Design the arm that carries one front motor of a racing quadcopter; the same part must serve left and right, 1,000 a year. Take the motor axis as origin and x outward along the arm. The motor is 28 mm across, with M3 holes on a 16 mm circle. Two flat plates clamp the inner end, with M3 screws at (-65.5, 0) and (-73.6, 0.3). A third M3 screw at (-84.2, 10.5) holds electronics and must stay in place when the arm is pulled outward. The opposite arm meets this one on the craft's centre plane, which lies 65 mm from the motor axis, square to a line 47 degrees from -x toward -y. It bears 15 N of thrust and a 50 N upward knock 19 mm beyond the motor axis, outdoors.

The knock decides the section. I use 6 mm phenolic laminate, routed to outline. At the clamp hole about 9.1 mm of width remains, so the stress is 50 x 84.5 / (9.1 x 6² / 6) = 77 MPa. Such sheet typically bears 100 to 135 MPa, so the margin is modest. Thrust alone gives 18 MPa.

Farther out the moment falls, so the shank narrows to 7 mm and blocks less propeller wash. The tip runs 20.3 mm past the motor axis to shield the motor, with a window to save weight. Three motor holes are drilled; the fourth would fall on the edge.

At the root, a 3.1 mm notch open toward the hub takes the electronics screw, so the arm slides out past it. Both faces have the same chamfers and hole lead-ins, so the arm can be turned over for the other side.

The part in CadQuery (millimetres):

```python
"""Front arm."""

import math
import cadquery as cq

ARM_T = 6
FRONT_MOTOR, FRONT_SWEEP, FRONT_CLAMP_REACH = (65, -84), -47, 65.5  # takes propellers up to 127, whose tips pass 3 apart; 5.1-inch ones do not fit
FRONT_POST = (15, -30)
STACK_PITCH = 30.5  # standard flight controller pattern, M3
FRONT_STACK = (STACK_PITCH / 2, -STACK_PITCH / 2)
M3_CLEAR = 3.2
M3_FIT = 3.1  # where the screws also locate the arms
LEAD_IN = 0.3
ARM_CHAMFER = 0.4
WAIST = 7
MOTOR_PCD = 16  # standard 16 mm M3 pattern of 22xx and 23xx motors
MOTOR_HOLE_ANGLES = (-45, 45, 135)
MOTOR_BORE = 6.2
ROOT_GAP = 0.1  # between the two roots of a pair
NOTCH_W, NOTCH_LIP, PRONG_W = M3_FIT, 2.2, 2.5  # the stack screw clocks the arm in this open notch
ARM_BLADE = [(-35, -WAIST / 2, 300), (-11, -WAIST / 2, 55), (6.2, -10, 3.7), (12, -4.6, 8), (24.5, 0, 2.2), (12, 4.6, 8),
             (5.8, 10.9, 3.7), (0, 5.9, 3.2), (-5.5, 10.5, 3.7), (-16.5, WAIST / 2, 26), (-35, WAIST / 2, 300)]
GUARD_WINDOW = [(6.7, -3.2, 2.8), (12.5, -2.7, 9), (19, 0, 1.4), (12.5, 2.7, 9), (6.7, 3.2, 2.8)]
FRONT_FLARE = [(-57, -4.7, 50), (-62, 5, 20)]  # where the shank widens, on the plain and the scalloped side
FRONT_CROTCH_Y = -28.8
ROOT_HEEL_Y = 22
FRONT_FORK = [(2.2, FRONT_CROTCH_Y, 3), (6, -33.5, 8), (11.7, -37.2, 20)]
FRONT_SHOULDER = [(18.8, -20, 5), (19.8, -14.6, 3)]


def step(point, angle, distance):
    return (point[0] + distance * math.cos(math.radians(angle)), point[1] + distance * math.sin(math.radians(angle)))


def outline(corners):
    """A closed wire of straight lines from corner to corner, each corner rounded by its own radius."""
    bends = []
    for before, (x, y, r), after in zip(corners[-1:] + corners[:-1], corners, corners[1:] + corners[:1]):
        at = cq.Vector(x, y)
        a, b = (cq.Vector(*before[:2]) - at).normalized(), (cq.Vector(*after[:2]) - at).normalized()
        half = math.acos(a.dot(b)) / 2
        bends.append((at + a * (r / math.tan(half)), at + (a + b).normalized() * (r / math.sin(half) - r), at + b * (r / math.tan(half))))
    last = bends[0][0]
    wire = cq.Workplane("XY").moveTo(last.x, last.y)
    for start, middle, end in bends:
        if (start - last).Length > 1e-6:
            wire = wire.lineTo(start.x, start.y)
        if (end - start).Length > 1e-6:
            wire = wire.threePointArc((middle.x, middle.y), (end.x, end.y))
        last = end
    return wire.close()


FRONT_CLAMP = step(FRONT_MOTOR, FRONT_SWEEP, -FRONT_CLAMP_REACH)
MOTOR_HOLES = [step((0, 0), angle, MOTOR_PCD / 2) for angle in MOTOR_HOLE_ANGLES]
FIT_MOUTH_D = M3_FIT + 2 * LEAD_IN


def arm_layout(motor, sweep, hand, flare, shoulder, stack, heel_y, crotch_y, fork, screws):
    """The corners and the two screw holes of an arm, in its own coordinates."""
    c, s = math.cos(math.radians(sweep)), math.sin(math.radians(sweep))

    def own(x, y, *radius):
        dx, dy = x - motor[0], y - motor[1]
        return (c * dx + s * dy, hand * (c * dy - s * dx), *radius)

    x, y = own(*stack)
    r = NOTCH_W / 2
    notch = [(x - NOTCH_LIP, y + r + PRONG_W, 0.8), (x - NOTCH_LIP, y + r, 0.8), (x + r, y + r, r), (x + r, y - r, r), (x - NOTCH_LIP, y - r, 0.8)]
    butt = [(ROOT_GAP / 2, heel_y, 1), (ROOT_GAP / 2, crotch_y, 0.5)]
    corners = [flare[0], *ARM_BLADE, flare[1], *(own(*p) for p in shoulder), *notch, *(own(*p) for p in butt + fork)]
    return corners, [own(*p) for p in screws]


FRONT_ARM = arm_layout(FRONT_MOTOR, FRONT_SWEEP, 1, FRONT_FLARE, FRONT_SHOULDER, FRONT_STACK, -ROOT_HEEL_Y, FRONT_CROTCH_Y, FRONT_FORK, [FRONT_CLAMP, FRONT_POST])


def arm(corners, screw_holes):
    return (
        outline(corners)
        .extrude(ARM_T / 2, both=True)
        .faces("|Z").edges().chamfer(ARM_CHAMFER)
        .cut(outline(GUARD_WINDOW).extrude(ARM_T, both=True))
        .faces(">Z").workplane(origin=(0, 0, 0))
        .hole(MOTOR_BORE)
        .pushPoints(MOTOR_HOLES).hole(M3_CLEAR)
        .pushPoints(screw_holes).cskHole(M3_FIT, FIT_MOUTH_D, 90)
        # seen from below, y is reversed
        .faces("<Z").workplane(origin=(0, 0, 0))
        .pushPoints([(x, -y) for x, y in screw_holes]).cskHole(M3_FIT, FIT_MOUTH_D, 90)
    )


result = arm(*FRONT_ARM)
```
